This is the load-carrying part of a helicopter blade. A spruce body will be made to fit behind it and glued on. Radii count from the mast, heights from the root's middle plane.

The root turns on a 10 mm pin at radius 152 mm, in a fork whose floor is at 104 mm. Two flanged bushes, pressed into a 14 mm hole from above and below, fill the fork, which leaves 17 mm for the root.

The finished blade's profile:

| Radius | Chord | Thickness | Pitch | Height |
|---|---|---|---|---|
| 212 | 62 | 17 | 10° | 1 |
| 290 | 104 | 14 | 12° | 1 |
| 1,270 | 78 | 9.5 | 3° | −7 |
| 1,300 | 58 | 4.5 | 3° | −7 |

The rotor turns clockwise seen from above, and the pitch raises the nose. The pitch axis lies at 27 % of the chord, and the blade's centre of mass should too. At 1,100 rpm the blade pulls 8 kN. We need 60 a year and have no laminating room.

Spruce alone would put the centre of mass far behind the pitch axis. The heavy part must therefore be the nose, and it may as well carry the pull. I rout it from 7075-T6 plate, from both sides, in one piece with the root, so only the body's own share of the 8 kN crosses the glue.

The root is 44 mm wide and 17 mm thick, rounded about the pin. Beside the 14 mm hole the pull makes 8,000 / 510 = 16 MPa.

Outboard, the rear edge sweeps forward until, at 400 mm radius, about 18 mm of nose remains. With the ledge described below, the section there is some 200 mm², so the pull alone makes at most 40 MPa; bending comes on top and is to be tested.

Behind this edge a 6 mm ledge runs along the underside. The body is rebated onto it, which adds glue area. The centre of mass should come out near 27 %, to be confirmed by balancing a finished blade.

The part in build123d (millimetres):

```python
"""Blade spar."""

import math
from build123d import *

LEAD_IN = 0.5  # chamfer on seats, sockets and shaft ends
ROTOR_R = 1300
BLADE_PIN_X = 152
BLADE_ROOT_T = 17
BLADE_ROOT_R = 22
BLADE_NECK_X = 174
BUSH_D = 14
BLADE_ROWS = [(212, 62, 17, 10, 1), (290, 104, 14, 12, 1), (1270, 78, 9.5, 3, -7), (ROTOR_R, 58, 4.5, 3, -7)]
SPAR_EDGE, SPAR_LAP, LAP_Z = [(180, 32), (250, 5), (400, -9), (ROTOR_R + 5, -7)], 6, (3, -5.5)  # its rear edge in plan; the ledge that the body is rebated onto, and its height at both ends of the long taper
TRAILING_EDGE = 1.2
MAX = (Align.CENTER, Align.CENTER, Align.MAX)
SIDES = (-1, 1)


def sin(degrees):
    return math.sin(math.radians(degrees))


def cos(degrees):
    return math.cos(math.radians(degrees))


def facing(point, way):
    """A place on a face whose z points out of the work."""
    return Location(Plane(point, z_dir=way))


def bore(d, depth, places, lead_in=0):
    with Locations(*places):
        Cylinder(d / 2, depth, align=MAX, mode=Mode.SUBTRACT)
        if lead_in:
            Cone(d / 2, d / 2 + lead_in, lead_in, align=MAX, mode=Mode.SUBTRACT)


def outline(corners, radius=0, plane=Plane.XY):
    """A sketch through corners; a third number is that corner's own radius."""
    with BuildSketch() as sketch:
        Polygon(*(c[:2] for c in corners), align=None)
        for c in corners:
            if r := c[2] if len(c) > 2 else radius:
                fillet(sketch.vertices().sort_by_distance((*c[:2], 0))[0], r)
    face = sketch.sketch.face()
    return plane * (face if face.normal_at().Z > 0 else -face)


def airfoil(chord, thickness, camber=0.018, edge=TRAILING_EDGE):
    """Runs of (along, up) from the nose: upper face, trailing edge, lower face, nose."""
    def point(u, side):
        x = u * u
        half = 5 * (thickness - edge * 0.3) * (0.2969 * u - 0.126 * x - 0.3516 * x ** 2 + 0.2843 * x ** 3 - 0.1036 * x ** 4) + edge / 2 * x
        return chord * x, side * half + chord * camber * 9.5 * x * (1 - x) ** 3

    upper, lower = ([point(0.3 + 0.7 * k / 8, side) for k in range(9)] for side in (1, -1))
    return [upper, [upper[-1], lower[-1]], lower[::-1], [point(abs(k) * 0.075, math.copysign(1, k)) for k in range(-4, 5)]]


def section(runs):
    return Face(Wire([Edge.make_spline([Vector(p) for p in run], parameters=list(range(len(run)))) if len(run) > 2 else Edge.make_line(*run) for run in runs]))


def blade_section(x, chord, thickness, pitch, droop):
    """The leading edge faces -y."""
    return section([[(x, (a - 0.27 * chord) * cos(pitch) + b * sin(pitch), droop + b * cos(pitch) - (a - 0.27 * chord) * sin(pitch)) for a, b in run] for run in airfoil(chord, thickness)])


def plain_blade():
    corners = [(BLADE_NECK_X, j * BLADE_ROOT_R, k * BLADE_ROOT_T / 2) for j, k in ((-1, 1), (1, 1), (1, -1), (-1, -1), (-1, 1))]
    with BuildPart() as blade:
        loft([section(list(zip(corners, corners[1:]))), *(blade_section(*row) for row in BLADE_ROWS)], ruled=True)
        with BuildSketch():
            with Locations((BLADE_PIN_X, 0)):
                Circle(BLADE_ROOT_R)
                Rectangle(BLADE_NECK_X - BLADE_PIN_X, 2 * BLADE_ROOT_R, align=(Align.MIN, Align.CENTER))
        extrude(amount=BLADE_ROOT_T / 2, both=True)
    return blade.part


LEDGE_EDGE = SPAR_EDGE[:2] + [(x, y + SPAR_LAP) for x, y in SPAR_EDGE[2:]]
LAP_PLANE = Plane((BLADE_ROWS[1][0], 0, LAP_Z[0]), z_dir=(LAP_Z[0] - LAP_Z[1], 0, BLADE_ROWS[2][0] - BLADE_ROWS[1][0]))


def spar_room(glue=0):
    """All that lies ahead of the joint between spar and body, with a glue line."""
    rear, ledge = ([(x, y + glue) for x, y in edge] for edge in (SPAR_EDGE, LEDGE_EDGE))
    root, tip = BLADE_PIN_X - 2 * BLADE_ROOT_R, rear[-1][0]
    with BuildPart() as rebate:
        extrude(outline(rear[1:] + [(tip, 20), (rear[1][0], 20)]), 40, both=True)
        split(bisect_by=LAP_PLANE.offset(glue), keep=Keep.TOP)
    with BuildPart() as room:
        extrude(outline(ledge + [(tip, -60), (root, -60), (root, ledge[0][1])]), 30, both=True)
        add(rebate.part, mode=Mode.SUBTRACT)
    return room.part


with BuildPart() as spar:
    add(plain_blade())
    add(spar_room(), mode=Mode.INTERSECT)
    bore(BUSH_D, BLADE_ROOT_T, [facing((BLADE_PIN_X, 0, side * BLADE_ROOT_T / 2), (0, 0, side)) for side in SIDES], LEAD_IN)

result = spar.part
```
